The robot's head is a ball of 144 mm radius, and we need its removable rear shell. Take the ball's centre as datum, with x backward.

The front shell ends at x = -12. From there a round lap of 140.5 mm radius reaches back to x = 9, with screw bosses on both sides at x = 0, at 45° above level and 10° below. The bosses stand 0.3 mm proud of the lap. The shell slides on to the front from behind while both are off the robot; then they are lowered on to the bowl together.

Below, it rests on the rim of a chin bowl. The rim's plane crosses the axis 55 mm below centre and rises 16.5° toward the back. Inside the shell, a lip on the bowl stands 4 mm above the rim, 1.2 mm clear of the edge of a 2.5 mm wall. Two stays from the bowl end under the shell, 26° either side of straight back and 31° up. Bosses and stays take 2.9 mm tapping screws.

A visitor may push the head with 100 N from behind or from the side. The surface is painted and wiped down. Annual need: 20.

With a plain spherical inside, the shell would sit round the lap with an uneven gap of 0.5 to 1 mm. I make the inside cylindrical there, at 140.8 mm radius, so it passes the lap with 0.3 mm of clearance and just touches the bosses, which are rubbed down if the prints bind. The wall is 2.5 to 3.2 mm thick in that band and 2.5 mm elsewhere.

At 20 a year it is printed in PA12 powder, then sanded and painted.

The lower edge is cut along the bowl's sloping rim and stands on it. The rim falls away toward the front, so it does not stop a push from behind. The stays take that push, and so does the bowl's lip once the edge has moved 1.2 mm. Across the head the rim is level, so it does not stop a push from the side either. The stays take that too, and so does the lip after about 0.45 mm, which is all the gap that the thicker wall round the lap leaves at x = 0. Six 3.3 mm holes, square to the ball, take the tapping screws: two on each side into the front's lap, and two at the back into the stays. A push from behind at the height of the ball's centre lands 98 mm from the rear pair but only about 12 mm above the lower edge, so there the lip is the nearer support.

The part in CadQuery (millimetres):

```python
"""Helmet back."""

import math
import cadquery as cq

HEAD_Z, HEAD_R = 1455, 144
LEFT, RIGHT = -1, 1
SIDES = (LEFT, RIGHT)
PRINT_WALL = 2.5
BOWL_RIM_Z = 1400
BOWL_TILT = 16.5
SEAM_X = -12
SEAM_SCREW_ANGLES, BACK_SCREW_ANGLES = (45, -10), (26, 31)  # above level; aside and above level
TAPPING_CLEAR = 3.3


def ray(turn, rise):
    """The direction turned from the back toward the right, and raised."""
    t, r = math.radians(turn), math.radians(rise)
    return cq.Vector(math.cos(t) * math.cos(r), math.sin(t) * math.cos(r), math.sin(r))


BOWL_RIM = cq.Workplane("XY", origin=(0, 0, BOWL_RIM_Z - HEAD_Z)).transformed(rotate=(0, -BOWL_TILT, 0))
SEAM_SCREWS = [ray(s * 90, rise) for s in SIDES for rise in SEAM_SCREW_ANGLES]
BACK_SCREWS = [ray(s * BACK_SCREW_ANGLES[0], BACK_SCREW_ANGLES[1]) for s in SIDES]
LAP_R = HEAD_R - PRINT_WALL - 0.7


def helmet_section(x0, inside):
    """The helmet's wall back from a station, to revolve about X; inside thickens it in to that radius."""
    inner_r = HEAD_R - PRINT_WALL
    c = math.sqrt(0.5)
    return (
        cq.Workplane("XZ")
        .moveTo(x0, inside)
        .lineTo(math.sqrt(inner_r**2 - inside**2), inside)
        .threePointArc((inner_r * c, inner_r * c), (inner_r, 0))
        .lineTo(HEAD_R, 0)
        .threePointArc((HEAD_R * c, HEAD_R * c), (x0, math.sqrt(HEAD_R**2 - x0**2)))
        .close()
    )


part = helmet_section(SEAM_X, LAP_R).revolve(360, (0, 0, 0), (1, 0, 0))
part = part.intersect(BOWL_RIM.rect(800, 800).extrude(400))

for way in SEAM_SCREWS + BACK_SCREWS:
    bore = cq.Workplane(cq.Plane(origin=way * (HEAD_R - 6), normal=way)).circle(TAPPING_CLEAR / 2).extrude(7)
    part = part.cut(bore)

result = part
```
